This cross member closes the rear of a slope mower's welded frame, between two side plates whose inner faces are 816 mm apart. Measured from its front face and the machine's centre plane (left positive), two 38.1 mm square rails butt against it at ±389 mm, a 6.35 mm tray lies on top, its underside level with the rails' tops, and a 6.35 mm flap bar stands against its underside from 27 to 33 mm back; M6 screws come up to 1.8 mm through the tray at (±167, 11), (242, 15), (382, 15), (−319, 17), (−385, 17), (−254, 27) and (−290, 27). It must carry 1.9 kN at mid-span, half the mower's weight in a roll-over, and live outdoors in wet grass; 300 are needed a year.

The beam has to meet two square rails face to face, so I take the same section: 38.1 mm square tube with a 3 mm wall, in S235, which welds well to its neighbours. It is sawn square to 816 mm and fits between the side plates.

With 1.9 kN in the middle and the ends taken as free to turn, the moment is 1,900 × 816 / 4 = 388 N m. With its rounded corners the tube's section modulus is about 4,250 mm³, so the stress is 91 MPa, well below the 235 MPa yield.

The tray must lie flat, but some of its screw tips stand out underneath. Eight 7 mm holes, drilled in a jig through the top wall only, give them room. The underside's flat ends 5 mm before the rear face, where the corner radius begins; that is just where the flap bar's rear face stands.

Paint on the welded frame guards the outside, but not the inside of the tube. Water can creep past the tray's screws and through the eight holes, and without a way out it would rust the beam from within. So an 8 mm drain hole goes through the bottom wall 25 mm from each end, 15 mm behind the front face and so clear of the flap bar.

CAD program (build123d, mm):

```python
"""Rear beam.

Its length runs along z, left positive from the machine's centre plane. x runs to the rear and y up,
both from the middle of the section, so the front face lies at x = -19.05.
The constants give places in the machine as (left, rear); there the front face lies at 385.
"""

import math
from build123d import *

BEAM, BEAM_WALL, BEAM_R = 38.1, 3, 5
SIDE_X = 408
REAR_BEAM_Y = 385
STRAP_Y = 434
STRAP_SCREWS = [(x, STRAP_Y + y) for x in (-167, 167) for y in (-38, 38)]
STARTER_AT = (312, 408)
STARTER_FOOT = 80
CONTACTOR_AT, FUSE_AT, BOARD_FUSE_AT, PRECHARGE_AT, SWITCHGEAR_HOLES = (-352, 402), (-272, 412), (268, 470), (-268, 470), 66
FUSE_HOLES = 36


def polar(r, degrees):
    return r * math.cos(math.radians(degrees)), r * math.sin(math.radians(degrees))


def bolt_circle(pcd, count=4, start=45):
    return [polar(pcd / 2, start + 360 * k / count) for k in range(count)]


def rounded(points, radii=0, close=True):
    """A line through points, its corners rounded by one radius or by one each."""
    points = [Vector(p) for p in points]
    radii = radii if isinstance(radii, (list, tuple)) else [radii] * len(points)
    corners = []
    for k, (p, r) in enumerate(zip(points, radii)):
        if not r or not close and k in (0, len(points) - 1):
            corners.append((p,))
            continue
        a, b = (points[k - 1] - p).normalized(), (points[(k + 1) % len(points)] - p).normalized()
        half = math.radians(a.get_angle(b)) / 2
        corners.append((p + a * r / math.tan(half), p + (a + b).normalized() * (r / math.sin(half) - r), p + b * r / math.tan(half)))
    edges = []
    for k, corner in enumerate(corners):
        if len(corner) == 3:
            edges.append(Edge.make_three_point_arc(*corner))
        if close or k < len(corners) - 1:
            edges.append(Edge.make_line(corner[-1], corners[(k + 1) % len(corners)][0]))
    return Wire(edges)


def bores(d, places, reach=8):
    """Holes square to a wall, to take from a part."""
    return [Solid.make_cylinder(d / 2, 2 * reach, Plane(place).offset(-reach)) for place in places]


def at(point, normal=(0, 0, 1), along=None):
    return (Plane(Vector(point), z_dir=normal) if along is None else Plane(Vector(point), along, normal)).location


def box_section(w, h, wall, r):
    return Face(rounded([(-w / 2, -h / 2), (w / 2, -h / 2), (w / 2, h / 2), (-w / 2, h / 2)], r),
                [rounded([(x * (w / 2 - wall), y * (h / 2 - wall)) for x, y in ((-1, -1), (1, -1), (1, 1), (-1, 1))], r - wall)])


STARTER_SCREWS = [(STARTER_AT[0] + u, STARTER_AT[1] - 8) for u in (-STARTER_FOOT + 10, STARTER_FOOT - 10)]
SWITCHGEAR_SCREWS = [(x + u, y + v)
                     for (x, y), span, turn in ((CONTACTOR_AT, SWITCHGEAR_HOLES, 0), (FUSE_AT, FUSE_HOLES, 0), (BOARD_FUSE_AT, FUSE_HOLES, 90),
                                                (PRECHARGE_AT, FUSE_HOLES, 90))
                     for u, v in bolt_circle(span, 2, turn)]
TRAY_SCREWS = STRAP_SCREWS + STARTER_SCREWS + SWITCHGEAR_SCREWS
BEAM_HOLE, BEAM_HOLES = 7, [at((y - REAR_BEAM_Y - BEAM / 2, BEAM / 2, x), (0, 1, 0)) for x, y in TRAY_SCREWS if y < REAR_BEAM_Y + BEAM]
DRAIN_HOLE, DRAIN_HOLES = 8, [at((15 - BEAM / 2, -BEAM / 2, side * (SIDE_X - 25)), (0, 1, 0)) for side in (1, -1)]

with BuildPart() as part:
    with BuildSketch():
        add(box_section(BEAM, BEAM, BEAM_WALL, BEAM_R))
    extrude(amount=SIDE_X, both=True)
    add(bores(BEAM_HOLE, BEAM_HOLES), mode=Mode.SUBTRACT)  # room for the tray's screws
    add(bores(DRAIN_HOLE, DRAIN_HOLES), mode=Mode.SUBTRACT)  # let water out through the bottom wall

result = part.part
```
